Inside an enclosed screw axis, one piece joins ball nut, guide and carriage. Heights are from the housing's underside; y runs along the axis from the carriage's middle.

- Two runner blocks, 44 wide, tops at 40, centres at y ±43. Each has four M5 threads, 32 × 36 apart, and a grease port on its centreline at y ±12. Their left sides are ground.
- Ball nut: 33 in diameter, 45 long, axis at 61.5, with a 5 mm keyway and a grease groove 7 from one end. Screw: 20 mm.
- Housing: 50 wide inside, ceiling at 75.5, slot 24 wide up to 80. Greasing is through a 20 mm hole in each side, at 41.5.
- The carriage rests at 88.5, with six M5 screws at ±25, y 0 and ±75. Its pocket for the wings is 62.5 × 170.2 with 5.5 mm corner radii, and the pocket's ends take the thrust.
- A 33 mm steel strip passes between this piece and the carriage over two 4 mm keys at y ±72, underside at 87.5.
- 2,500 N thrust both ways; 600 kg; 600 a year.

The piece must be wide below the slot, narrow in it and wide again above. That profile is extruded in 6061-T6, sawn 170 mm long and milled.

The body is 48 wide, the neck 22 and the wings 62. With 600 kg on the wings' edges, bending beside the neck is about 100 MPa. The wings' corners are cut off by 6 mm, to clear the radii of the carriage's pocket. Cut by 4 mm, they would foul them by 0.04 mm, and by 0.14 mm once the wings bear on its end.

The nut slides into a 33 mm bore against a shoulder. A ring in an M36 × 1 thread clamps it from the open end, so thrust passes both ways without play, and an M5 grub in the keyway stops it turning.

The runner blocks' seat is 44.5 wide. Their ground sides bear on its left flank, and the right one stands 0.5 mm off. Two of their eight screws lie under the nut and go in first.

A 34 mm channel in the top, with pockets for the keys, carries the strip. Its ends are cut 2.5 mm deeper, where the strip comes down. Drilled ducts lead from three side nipples to nut and runner blocks.

The model, in CadQuery:

```python
"""Nut receiver."""

import cadquery as cq

BOTH = (-1, 1)
CLEAR = {3: 3.4, 4: 4.5, 5: 5.5, 6: 6.6, 8: 9, 10: 11}  # ISO 273 medium
LEAD_IN = 0.5
PRESS = 0.1  # drive-in nipples


class NIPPLE:  # DIN 3405 drive-in nipple
    shank, seat = 4, 4


class B:
    slot_x = 25


B_FLOOR = 10
SEAT_STOCK = 0.4  # on the floors and flanks of the seats for rail and runner blocks, as extruded
SEAT_RELIEF = 0.5  # the ground sides of rail and runner blocks bear on their seats' left flanks; the right flanks stand off
SEAT_X = SEAT_RELIEF / 2
SCREW_Z = 61.5


class RING:  # clamps the ball nut
    m, pitch, long = 36, 1, 7


class NUT:  # cylindrical 20 x 5 nut, as Rexroth ZEM-E-S
    d, long = 33, 45
    key = 5
    lube_at = 7


class RUNNER:
    w, top = 44, 30
    holes_x, holes_y = 32, 36
    at, port = 43, 31
    seat = w + SEAT_RELIEF


class RECEIVER:
    long, w = 170, 48
    low = B_FLOOR + RUNNER.top
    skirt, shoulder = 3, 74
    neck, bevel = 22, 3.7
    wing_w, wing_low, top = 62, 81, 88.5
    channel, floor = 34, 86
    relief_y, relief, relief_r = 78, 2.5, 3
    bore, drilled = 23, 9.5
    seat, deep_seat, head_d = 69.5, 44, 9
    wing_screws = (-75, 0, 75)
    corner = 6
    duct, spot, sunk = 3, 8, 2


NUT_AT = RING.long - RECEIVER.long / 2  # the nut lies at the -y end
NUT_GRUB = (NUT_AT + NUT.long / 2 + 6, SCREW_Z)  # y, z; into the nut's keyway
RUNNER_NIPPLES = [(s * (RUNNER.at - RUNNER.port), 46) for s in BOTH]  # y, z; through the right service hole
NUT_NIPPLE = (NUT_AT + NUT.long - NUT.lube_at, 48)  # y, z; through the left one, into the nut's grease groove
RUNNER_SCREWS = [(sx * RUNNER.holes_x / 2, end * RUNNER.at + sy * RUNNER.holes_y / 2) for end in BOTH for sy in BOTH for sx in BOTH]
SHORT_SCREWS, LONG_SCREWS = RUNNER_SCREWS[:2], RUNNER_SCREWS[2:]  # the short ones lie under the nut
WING_SCREWS = [(sx * B.slot_x, y) for sx in BOTH for y in RECEIVER.wing_screws]


class STRIP_KEY:
    long, w, sunk = 22, 8, 2.5
    at, play = 72, 0.5


def holes(body, plane, spots, *steps):
    """Stepped holes into the body from spots on a workplane; a step is (diameter, depth)."""
    for d, depth in steps:
        body = body.copyWorkplane(plane).pushPoints(spots).hole(d, depth)
    return body


def mirrored(points):
    """An outline from its right half."""
    return [*points, *[(-x, z) for x, z in reversed(points) if x]]


r = RECEIVER
end_face = cq.Workplane("XZ", origin=(0, -r.long / 2, SCREW_Z))
right = cq.Workplane("YZ", origin=(r.w / 2, 0, 0))
left = cq.Workplane("ZY", origin=(-r.w / 2, 0, 0))
top = cq.Workplane("XY", origin=(0, 0, r.top))
channel_floor = cq.Workplane("XY", origin=(0, 0, r.floor))

flank, floor, foot = RUNNER.w / 2 - SEAT_STOCK, r.low - SEAT_STOCK, r.low - r.skirt
receiver = (
    cq.Workplane("XZ")
    .polyline(mirrored([(flank, floor), (flank, foot), (r.w / 2, foot), (r.w / 2, r.shoulder), (r.neck / 2 + r.bevel, r.shoulder), (r.neck / 2, r.shoulder + r.bevel),
                        (r.neck / 2, r.wing_low), (r.wing_w / 2, r.wing_low), (r.wing_w / 2, r.top), (r.channel / 2, r.top), (r.channel / 2, r.floor)]))
    .close()
    .extrude(r.long / 2, both=True)
    .edges("|Y")
    .fillet(0.5)
)

# corners cut off for the radii of the carriage's pocket
corners = (
    cq.Workplane("XY", origin=(0, 0, r.wing_low))
    .pushPoints([(sx * r.wing_w / 2, sy * r.long / 2) for sx in BOTH for sy in BOTH])
    .polygon(4, 2 * r.corner)
    .extrude(r.top - r.wing_low)
)
receiver = receiver.cut(corners)

# seat for the runner blocks
seat_block = cq.Workplane("XY", origin=(SEAT_X, 0, r.low - r.skirt)).rect(RUNNER.seat, r.long).extrude(r.skirt)
receiver = receiver.cut(seat_block)

receiver = holes(receiver, end_face, [(0, 0)], (r.bore, r.long), (RING.m, RING.long), (RING.m - RING.pitch, r.drilled), (NUT.d, RING.long + NUT.long))
lead_in = cq.Solid.makeCone(NUT.d / 2 + LEAD_IN, NUT.d / 2, LEAD_IN, cq.Vector(0, r.drilled - r.long / 2, SCREW_Z), cq.Vector(0, 1, 0))
receiver = receiver.cut(cq.Workplane(obj=lead_in))
receiver = holes(receiver, right, [NUT_GRUB], (NUT.key, r.w / 2))

for spots, seat in ((LONG_SCREWS, r.seat), (SHORT_SCREWS, r.deep_seat)):
    receiver = holes(receiver, top, spots, (r.head_d, r.top - seat), (CLEAR[5], r.top - r.low))

# reliefs under the strip's ramps
reliefs = (
    cq.Workplane("XY", origin=(0, 0, r.floor - r.relief))
    .pushPoints([(0, s * r.long / 2) for s in BOTH])
    .rect(r.channel, r.long - 2 * r.relief_y)
    .extrude(r.relief)
    .edges("|Z")
    .fillet(r.relief_r)
)
receiver = receiver.cut(reliefs)

receiver = holes(receiver, top, WING_SCREWS, (5, r.top - r.wing_low))
receiver = (
    receiver.copyWorkplane(channel_floor)
    .pushPoints([(0, s * STRIP_KEY.at) for s in BOTH])
    .slot2D(STRIP_KEY.long + STRIP_KEY.play, STRIP_KEY.w + STRIP_KEY.play)
    .cutBlind(-STRIP_KEY.sunk)
)

seat, deep = NIPPLE.shank - PRESS, r.sunk + NIPPLE.seat
grease_steps = [(r.spot, r.sunk), (seat, deep), (seat - 0.2, deep + 0.8), (r.duct, (r.w + r.duct) / 2)]
receiver = holes(receiver, right, RUNNER_NIPPLES, *grease_steps)
receiver = holes(receiver, left, [NUT_NIPPLE[::-1]], *grease_steps)
for y, z in RUNNER_NIPPLES:
    duct = cq.Workplane("XY", origin=(0, y, r.low)).circle(r.duct / 2).extrude(z - r.low)
    receiver = receiver.cut(duct)

result = receiver
```
